Where a robot's joint turns, a rubber seam ring would rub on the next link and wear. Design the piece that goes between them.

Measured from the next link's end face, along the joint's axis:
- That face is machined aluminium, from Ø111 to Ø115.
- A shoulder on the joint stands at 11 mm. The rubber ring, Ø113 inside when fitted and 10.3 mm wide when free, lies against it and should be squeezed by 0.2 to 0.4 mm.
- A Ø109.94 flange passes through the middle and can guide the piece.
- Speed is 180°/s, both ways, with no lubrication.
- It must keep out splashes and dust, IP54.

Each arm has three such joints, so 15,000 are needed a year.

Rubbing speed is only 3.14 rad/s × 56 mm = 0.18 m/s, and the pressure is that of lightly squeezed rubber. PTFE runs dry under these conditions and grips the aluminium less than the rubber grips it, so the sliding happens on the metal face.

At 1 mm thick the ring leaves 10 mm for the rubber, which is thus squeezed by 0.3 mm, the middle of the allowed range.

The bore is Ø110.3, so the flange guides it with 0.18 mm of air a side and doesn't drag it round. The outside, Ø115, ends level with the link's face. Both faces are flat and alike, and it can't be fitted the wrong way. A plain washer section is quickly turned and parted from PTFE tube.

The part in CadQuery (millimetres):

```python
"""Large slide ring."""

import cadquery as cq

SLIDE_RING = 1
r = 58
pilot_r = 55
port_r = r - 0.5

result = (
    cq.Workplane("XY")
    .circle(port_r)
    .circle(pilot_r + 0.15)
    .extrude(SLIDE_RING)
)
```
